- Body of a 70 mm square servo motor: holds the stator, joins both ends, sheds 60 W.
- Datum: front joint face z = 0, motor axis.
- Stator: 61.94 diameter, z = 15.6 to 40.8, bonded in from the front. Behind it: end turns to z = 46, inside an insulator of 59.8 diameter, to z = 46.3.
- Front plate: spigot 61.95 x 5.5 with O-ring; four M4 on a 70 circle, 30° off the side axes.
- Rear bearing shield: 61.95 diameter, seated at z = 52.6; four M3 on a 56 circle at 45°.
- Rear cover: seated at z = 56; four M3 at ±29, ±29; 1 mm gasket, to be squeezed to 0.8.
- Mounting screws: M5 at 45° on a 75 circle, 10 mm washers, put in from behind the front plate; 35 mm for screw and key.
- Torque 3 Nm; 66 N across the rear bearing.
- Hosed down, -20 to 40 °C.
- 3,000 a year.

The section hardly changes along the length, so I extrude it in 6063-T6, saw it and bore it, then paint it with the bores, end faces and threads masked: paint there would spoil the fits and the earth path through the shield. The extruded bore is 58.5 mm with four lobes. Boring to 62 from both ends, and to 60.4 round the rear end turns, leaves a 0.8 mm shoulder that stops the stator at z = 40.8, and 4.6 mm of each lobe, threaded M3 for the shield.

Scoops 40 mm long in the corners make room for the M5 screws. At R8.8 they leave 5.15 mm round each screw axis, so a 10 mm washer lies flat. The price is a wall of 1.35 mm to the bore and about 0.9 mm beside each M4 thread.

The rear face is cut back 0.8 mm except for four 8.5 mm lands round the cover screws. The cover seats on these, so the gasket's squeeze doesn't depend on screw torque. Five shallow grooves run along each side; the scoops cut the outer two short.

The model, in FreeCAD:

```python
"""Housing."""

import FreeCAD as App
import Part
from FreeCAD import Vector
from math import cos, radians, sin

FRAME, CORNER_R = 70, 6
GROOVE_PITCH, GROOVE_R, GROOVE_DEPTH = 13, 0.6, 0.3
LEAD_IN = 0.5
TAP_DRILL = {2.5: 2.05, 3: 2.5, 4: 3.3}
PLATE_T = 9
FRONT_PCD, FRONT_ANGLE = 70, 30
HOUSING_END_X = 65
HOUSING_L = HOUSING_END_X - PLATE_T
SCOOP_AT, SCOOP_R, SCOOP_L, SCOOP_FILLET = 29.1, 8.8, 40, 2  # room for an ISO 7089 washer under each M5 mounting screw
SCOOP_EDGE, SCOOP_CUTTER_R = 22.1, 8  # the lips of the scoops are cut back to a land
COVER_SCREW_AT = FRAME / 2 - CORNER_R
BORE_D, EXTRUDED_D, WINDING_ROOM_D = 62, 58.5, 60.4
LOBE_R, LOBE_X, SHIELD_PCD = 3.6, 57, 56  # 2 clear of the end turns
THREAD_DEPTH, DRILL_DEPTH = 10, 13
LAND_D = 8.5  # the cover seats on four lands, which set the squeeze of its gasket
SHEETS = 72
SHEET_T = 0.35
STACK_X, STACK_L = 24.6, SHEETS * SHEET_T
STACK_END_X = STACK_X + STACK_L
SHIELD_X = 61.6
GASKET_GAP = 0.8
Z_AXIS = Vector(0, 0, 1)


def polar(r, angle):
    return r * cos(radians(angle)), r * sin(radians(angle))


FRONT_HOLES = [polar(FRONT_PCD / 2, FRONT_ANGLE + 90 * k) for k in range(4)]
SHIELD_HOLES = [polar(SHIELD_PCD / 2, 45 + 90 * k) for k in range(4)]
UPPER_HOLES = [(side * COVER_SCREW_AT, COVER_SCREW_AT) for side in (1, -1)]
LOWER_HOLES = [(side * COVER_SCREW_AT, -COVER_SCREW_AT) for side in (-1, 1)]


def turned(points):
    """A round piece, from the (radius, z) points of its half section."""
    outline = [Vector(r, 0, z) for r, z in points]
    face = Part.Face(Part.makePolygon(outline + outline[:1]))
    return face.revolve(Vector(0, 0, 0), Z_AXIS, 360)


def cylinders(places, d, bottom, top):
    return [Part.makeCylinder(d / 2, top - bottom, Vector(x, y, bottom)) for x, y in places]


def around(shape, start=0):
    """Four copies of the shape, a quarter turn apart about Z."""
    return [shape.rotated(Vector(0, 0, 0), Z_AXIS, start + 90 * k) for k in range(4)]


def rounded_block(side, height, radius, corner):
    """A square block with its upright edges rounded."""
    block = Part.makeBox(side, side, height, corner)
    return block.makeFillet(radius, [e for e in block.Edges if e.BoundBox.ZLength > height / 2])


def housing_extrusion(length):
    """The extrusion: five grooves a side, and four lobes in the bore for the shield's screws."""
    bore = Part.makeCylinder(EXTRUDED_D / 2, length)
    bore = bore.cut(around(Part.makeCylinder(LOBE_R, length, Vector(SHIELD_PCD / 2, 0, 0)), 45))
    corners = [
        e for e in bore.Edges
        if e.BoundBox.ZLength > length / 2
        and any(abs((e.CenterOfMass - Vector(x, y, length / 2)).Length - LOBE_R) < 0.01 for x, y in SHIELD_HOLES)
    ]
    bore = bore.makeFillet(1.5, corners)

    block = rounded_block(FRAME, length, CORNER_R, Vector(-FRAME / 2, -FRAME / 2, 0))
    grooves = []
    for i in range(-2, 3):
        at = Vector(FRAME / 2 + GROOVE_R - GROOVE_DEPTH, i * GROOVE_PITCH, 0)
        grooves += around(Part.makeCylinder(GROOVE_R, length, at))
    return block.cut(grooves).cut(bore)


def corner_scoop():
    """The room for a mounting screw's head and key, in the corner that lies toward +X and +Y."""
    lips = rounded_block(FRAME / 2, SCOOP_L + 1, SCOOP_CUTTER_R, Vector(SCOOP_EDGE, SCOOP_EDGE, -1))
    lips = lips.makeFillet(SCOOP_FILLET, [e for e in lips.Edges if e.CenterOfMass.z > SCOOP_L - 0.01])
    scoop = Part.makeCylinder(SCOOP_R, SCOOP_L + 1, Vector(SCOOP_AT, SCOOP_AT, -1))
    scoop = scoop.makeFillet(SCOOP_FILLET, [e for e in scoop.Edges if e.CenterOfMass.z > SCOOP_L - 0.01])
    return scoop.fuse(lips).removeSplitter()


c, bore, joint = LEAD_IN, BORE_D / 2, HOUSING_L - GASKET_GAP
shoulder, lobes, seat = STACK_END_X - PLATE_T, LOBE_X - PLATE_T, SHIELD_X - PLATE_T
scoop = corner_scoop()

housing = housing_extrusion(joint)
housing = housing.fuse(cylinders(UPPER_HOLES + LOWER_HOLES, LAND_D, joint, HOUSING_L)).removeSplitter()
# Stator seat with its shoulder, room for the rear end turns, seat of the shield
housing = housing.cut(turned([(0, 0), (bore + c, 0), (bore, 2 * c), (bore, shoulder), (WINDING_ROOM_D / 2, shoulder), (WINDING_ROOM_D / 2, lobes), (0, lobes)]))
housing = housing.cut(turned([(0, seat), (bore, seat), (bore, joint - c), (bore + c, joint), (0, joint)]))
# Corner scoops clear the heads of the mounting screws
housing = housing.cut(around(scoop))
housing = housing.cut(cylinders(FRONT_HOLES, 4, 0, THREAD_DEPTH))
housing = housing.cut(cylinders(FRONT_HOLES, TAP_DRILL[4], 0, DRILL_DEPTH))
housing = housing.cut(cylinders(UPPER_HOLES + LOWER_HOLES, 3, HOUSING_L - THREAD_DEPTH, HOUSING_L))
housing = housing.cut(cylinders(UPPER_HOLES + LOWER_HOLES, TAP_DRILL[3], SCOOP_L, HOUSING_L))
housing = housing.cut(cylinders(SHIELD_HOLES, 3, lobes, seat))

result = housing.removeSplitter()
Part.show(result)
```
